- Holds a robot's head-tilt actuator above its turning neck foot.
- Datum: the pan axis at the neck foot's underside; x forward, y left, z up.
- Neck foot: 8 mm thick, right-hand edge at y = -20, with two M4 threads in that edge at x = ±12, z = 4.
- Actuator: 46 mm across, axis along y at z = 81, rear face at y = -20. It has four M3 threads on a 38 mm circle, at 45° to the vertical. A sensor cap, 20 mm across, in that face must stay open.
- This part turns ±90° with the foot. A fixed lug, 3.5 mm high, stands 35 mm from the pan axis.
- Peak torque: 5 N m about either axis. The head weighs under 0.5 kg.
- Dry, in plain view; 50 a year.

All the fixings lie in one plane, y = -20, so a flat plate is enough: 6 mm 6061, laser-cut, countersunk and anodised black.

The lug limits the foot. At 44 mm wide and 6 thick, the outer corner swings at √(22² + 26²) = 34.1 mm, just inside 35. An 8 mm plate of that width would reach 35.6 and hit.

Above the foot the plate narrows to 26 mm. There the tilt torque gives 5000 / (6 × 26² / 6) = 7 MPa, and the pan torque twists it to about 19 MPa, both low for this alloy.

The top is a 48 mm disc, just wider than the actuator, with four countersunk M3 holes. A 25 mm opening in its middle leaves the sensor cap free. The two M4 holes at the foot are plain, for cap screws.

The part in build123d (millimetres):

```python
"""Neck post. Here z is measured from the ground under the robot; the neck foot's underside lies at z = 1374."""

import math
from build123d import *

CLEARANCE = {2.5: 2.9, 3: 3.4, 4: 4.5, 5: 5.5, 6: 6.6, 8: 9}
SINK = 2.24  # ISO 10642 head, in thread diameters
SHOULDER_Z = 1315
BULKHEAD_R = 53
TOP_T = 5
TILT_Z = 1455
SERVO_L = 40
SERVO_CASE_R = 19
UP = (0, 0, 1)
DOWN = (0, 0, -1)
AHEAD = (1, 0, 0)
LEFT = (0, 1, 0)
RIGHT = (0, -1, 0)
HANGING = (Align.CENTER, Align.CENTER, Align.MAX)
CUT = Mode.SUBTRACT


def frame(origin, z, x=None):
    return Location(Plane(origin=origin, x_dir=x, z_dir=z))


def spots(points, way=UP):
    return [frame(point, way) for point in points]


def polar(r, angle):
    return r * math.cos(math.radians(angle)), r * math.sin(math.radians(angle))


def ring(r, count, z=0, start=0, way=UP):
    return spots([(*polar(r, start + 360 * k / count), z) for k in range(count)], way)


def seen(place, holes):
    return [place * hole for hole in holes]


def sunk(holes, depth):
    return [hole * Pos(0, 0, -depth) for hole in holes]


def outline(*corners, on=Plane.XY):
    """A closed outline. A third number rounds that corner; a negative one chamfers it."""
    with BuildSketch(on) as sketch:
        Polygon(*[corner[:2] for corner in corners], align=None)
        for x, y, size in (corner for corner in corners if len(corner) > 2):
            vertex = sketch.vertices().sort_by_distance((x, y, 0))[0]
            fillet(vertex, size) if size > 0 else chamfer(vertex, -size)
    return sketch.sketch


def drill(holes, d, depth):
    with Locations(*holes):
        Cylinder(d / 2, depth, align=HANGING, mode=CUT)


def clear(holes, m, depth):
    drill(holes, CLEARANCE[m], depth)


def countersink(holes, m, depth):
    clear(holes, m, depth)
    with Locations(*holes):
        Cone(CLEARANCE[m] / 2, SINK * m / 2, (SINK * m - CLEARANCE[m]) / 2, align=HANGING, mode=CUT)


SERVO_REAR = ring(SERVO_CASE_R, 4, -SERVO_L, 45, DOWN)
TOP_Z = SHOULDER_Z + BULKHEAD_R
NECK_FOOT_Z, NECK_FOOT_T, POST_T = TOP_Z + TOP_T + 1, 8, 6
TILT_PLACE = frame((0, SERVO_L / 2, 0), LEFT, AHEAD)
POST_HOLES = spots([(x, -SERVO_L / 2 - POST_T, NECK_FOOT_Z + NECK_FOOT_T / 2) for x in (-12, 12)], RIGHT)

with BuildPart() as post:
    with BuildSketch(Plane.XZ.offset(SERVO_L / 2)) as plan:
        add(outline((-22, NECK_FOOT_Z), (22, NECK_FOOT_Z), (22, NECK_FOOT_Z + 12), (13, NECK_FOOT_Z + 34, 20), (13, TILT_Z), (-13, TILT_Z), (-13, NECK_FOOT_Z + 34, 20), (-22, NECK_FOOT_Z + 12)))
        with Locations((0, TILT_Z)):
            Circle(24)
            fillet([v for v in plan.vertices() if abs(abs(v.X) - 13) < 0.01 and v.Y > TILT_Z - 24], 8)
            Circle(12.5, mode=CUT)
    extrude(amount=POST_T)
    countersink(sunk(seen(Pos(0, 0, TILT_Z) * TILT_PLACE, SERVO_REAR), -POST_T), 3, POST_T)
    clear(POST_HOLES, 4, POST_T)

result = post.part
```
